- Carries one motor of a racing quadcopter, out from the frame's centre.
- Datum: frame centre, x right, y forward, in mm. The right front corner is described; the other corners mirror it, and one spare must serve all four.
- Motor: axis 110 from centre, 40.7° from the x axis. Four M3 screws on a 16 × 19 cross set along x and y, either way round. Its shaft end, up to 6 across, protrudes below.
- Root: clamped under a flat plate by M3 screws at (5, 4.7), (22, 4.7) and (16.5, 24.2). A board screw may pass at (15.25, 15.25). The neighbouring roots fill the adjoining quarters. The plate's side edge is at x = 26.5, and the root should end flush there.
- The plate's support ends about 32 from centre.
- Load: 10 N thrust upwards, with at most 0.5 mm rise at the motor.
- A 17 mm wide speed controller lies along it.
- Low mass. 6,000 a year.

Stiffness governs here, not strength. Thrust acts 78 mm beyond the support. With a 20 mm waist, wide enough for the speed controller, 4 mm carbon/epoxy at 55 GPa rises 0.27 mm. At 3 mm it would rise 0.64 mm and fail.

The sheet is 3K twill, booked under the shop's phenolic laminate grade, with fibres along and across the arm. It is drilled and routed flat in one set-up. Every hole is plain and goes right through, so turning the piece over makes the opposite hand.

Each flank is one 225 mm arc, from the root into a 30 mm pad. The four motor slots span hole radii of 7 to 11 mm, which covers the 8 and 9.5 mm of the cross both ways, and a 7 mm hole clears the shaft.

The root is trimmed to its own quarter, leaving a 0.3 mm seam to each neighbour. An 8 mm radius eases the corner where the flush face meets the flank.

CAD program (FreeCAD, mm):

```python
"""Arm. Along x from the frame's centre. The left front and right rear arms are this piece turned over."""

import math

import FreeCAD as App
import Part
from FreeCAD import Vector

CLEARANCE = 3.2  # ISO 273 close fit
ARM_T = 4
STACK = 30.5  # standard flight controller pattern, 30.5 x 30.5 M3
BAR_Y = 4.7
INNER_HOLE = (5, BAR_Y)
OUTER_HOLE = (22, BAR_Y)
STACK_HOLE = (STACK / 2, STACK / 2)
TIP_HOLE = (16.5, 24.2)
DIAGONAL = 220
REACH = DIAGONAL / 2
ARM_ANGLE = 40.7  # from the cross axis
PAD_D = 30
WAIST = 20
FLANK_R = 225
SHAFT_HOLE = 7
MOTOR_SLOT_W = CLEARANCE
MOTOR_SLOT_FROM = 7  # radii; they take the standard 16 x 19 M3 motor cross either way round
MOTOR_SLOT_TO = 11
SEAM = 0.3  # between neighbouring roots
SHOULDER = 8  # the root is filled out to the plate's side edge up to this frame y; the flank takes over at about 5.4
SHOULDER_R = 8
ROOT_R = 1.5
BOTTOM_MID_W = 53

ORIGIN = Vector(0, 0, 0)
Z_AXIS = Vector(0, 0, 1)


def along_arm(point):
    """A point of the frame in the arm's own axes."""
    return App.Rotation(Z_AXIS, -ARM_ANGLE).multVec(Vector(point[0], point[1], 0))


def nearest(shape, point):
    """The shape's upright edge that lies nearest to the point."""
    middle = point + Vector(0, 0, ARM_T / 2)
    upright = [e for e in shape.Edges if e.BoundBox.ZLength > ARM_T / 2]
    return min(upright, key=lambda e: e.CenterOfMass.distanceToPoint(middle))


ROOT_HOLES = [INNER_HOLE, OUTER_HOLE, STACK_HOLE, TIP_HOLE]
ARM_HOLES = [along_arm(hole) for hole in ROOT_HOLES]

flank_y = WAIST / 2 + FLANK_R
blend = math.asin(flank_y / (FLANK_R + PAD_D / 2))  # where each flank runs into the pad
waist_x = REACH - (FLANK_R + PAD_D / 2) * math.cos(blend)
pad_x, pad_y = REACH - PAD_D / 2 * math.cos(blend), PAD_D / 2 * math.sin(blend)
root_y = flank_y - math.sqrt(FLANK_R**2 - waist_x**2)

flanks = [
    Part.Arc(
        Vector(0, side * root_y, 0),
        Vector(waist_x, side * WAIST / 2, 0),
        Vector(pad_x, side * pad_y, 0),
    ).toShape()
    for side in (1, -1)
]
pad = Part.Arc(Vector(pad_x, pad_y, 0), Vector(REACH + PAD_D / 2, 0, 0), Vector(pad_x, -pad_y, 0)).toShape()
root_end = Part.LineSegment(Vector(0, -root_y, 0), Vector(0, root_y, 0)).toShape()
outline = Part.Wire([flanks[0], pad, flanks[1], root_end])
arm = Part.Face(outline).extrude(Vector(0, 0, ARM_T))

# The root fills one quarter under the plate, a seam away from its two neighbours
root = Part.makeBox(BOTTOM_MID_W / 2, SHOULDER, ARM_T).rotated(ORIGIN, Z_AXIS, -ARM_ANGLE)
quarter = Part.makeBox(DIAGONAL, DIAGONAL, ARM_T, Vector(SEAM / 2, SEAM / 2, 0))
quarter = quarter.rotated(ORIGIN, Z_AXIS, -ARM_ANGLE)
arm = arm.fuse(root).removeSplitter().common(quarter).removeSplitter().Solids[0]
arm = arm.makeFillet(SHOULDER_R, [nearest(arm, along_arm((BOTTOM_MID_W / 2, SHOULDER / 2)))])
arm = arm.makeFillet(ROOT_R, [nearest(arm, ORIGIN)])

slot_r = MOTOR_SLOT_W / 2
slot = Part.Face(Part.Wire([
    Part.LineSegment(Vector(MOTOR_SLOT_FROM, -slot_r, 0), Vector(MOTOR_SLOT_TO, -slot_r, 0)).toShape(),
    Part.Arc(
        Vector(MOTOR_SLOT_TO, -slot_r, 0),
        Vector(MOTOR_SLOT_TO + slot_r, 0, 0),
        Vector(MOTOR_SLOT_TO, slot_r, 0),
    ).toShape(),
    Part.LineSegment(Vector(MOTOR_SLOT_TO, slot_r, 0), Vector(MOTOR_SLOT_FROM, slot_r, 0)).toShape(),
    Part.Arc(
        Vector(MOTOR_SLOT_FROM, slot_r, 0),
        Vector(MOTOR_SLOT_FROM - slot_r, 0, 0),
        Vector(MOTOR_SLOT_FROM, -slot_r, 0),
    ).toShape(),
])).extrude(Vector(0, 0, ARM_T))

cuts = [Part.makeCylinder(SHAFT_HOLE / 2, ARM_T, Vector(REACH, 0, 0))]
for i in range(4):
    cuts.append(slot.rotated(ORIGIN, Z_AXIS, i * 90 - ARM_ANGLE).translated(Vector(REACH, 0, 0)))
for hole in ARM_HOLES:  # three screws and a way for the stack screw
    cuts.append(Part.makeCylinder(CLEARANCE / 2, ARM_T, hole))
arm = arm.cut(cuts)

result = arm
Part.show(result)
```
